A display robot's mast, with torso, arms and head on it, needs a seat in the welded steel body frame. Measured from the mast's axis, two steel frame tubes, 30 mm wide, run crosswise with their middles 85 mm ahead and 85 mm behind, and their tops are level. The mast's foot is 140 mm square and 6 mm thick, with four M10 bolts on a 100 mm square and a 10 mm drain hole in its middle; the nuts go on from below. The seat carries about 30 kg and a tipping moment of 175 N m, and the top of the head is some 1.36 m above it, so any tilt shows. Rain that gets into the mast must run out. Six are needed a year.

The seat has to bridge the 140 mm between the two tubes without tilting: 0.1 mm across that gap moves the head's top by about 1 mm. A flat S235 plate, cut by laser and welded to the tubes, does this with no further pieces.

It is 150 × 180 mm, so it laps 20 mm onto each tube and stands 5 mm out beside the foot. At 6 mm thick, the weakest section is along a row of bolts. The tubes take 175 / 0.14 = 1,250 N each, 20 mm away, so 25 N m act on 128 × 6 mm: 33 MPa.

The 11 mm bolt holes stand 20 mm inside the tubes' edges, which leaves room for the nuts and a socket. A 60 mm window in the middle lets water from the mast's drain fall through, and stays 35 mm clear of the bolt holes.

The part in CadQuery (millimetres):

```python
"""Mast seat."""

import cadquery as cq

CLEAR = {2.5: 2.9, 3: 3.4, 4: 4.5, 5: 5.5, 6: 6.6, 8: 9, 10: 11}
SEAT_BEARER, SEAT_T, SEAT_WINDOW = 85, 6, 60
FOOT = 140
FOOT_HOLES = 100

seat = (
    cq.Workplane("XY")
    .rect(FOOT + 10, 2 * SEAT_BEARER + 10)
    .extrude(SEAT_T)
    .edges("|Z")
    .fillet(5)
    .faces(">Z")
    .workplane(origin=(0, 0, SEAT_T))
    .hole(SEAT_WINDOW)
    .faces(">Z")
    .workplane(origin=(0, 0, SEAT_T))
    .rarray(FOOT_HOLES, FOOT_HOLES, 2, 2)
    .hole(CLEAR[10])
)

result = seat
```
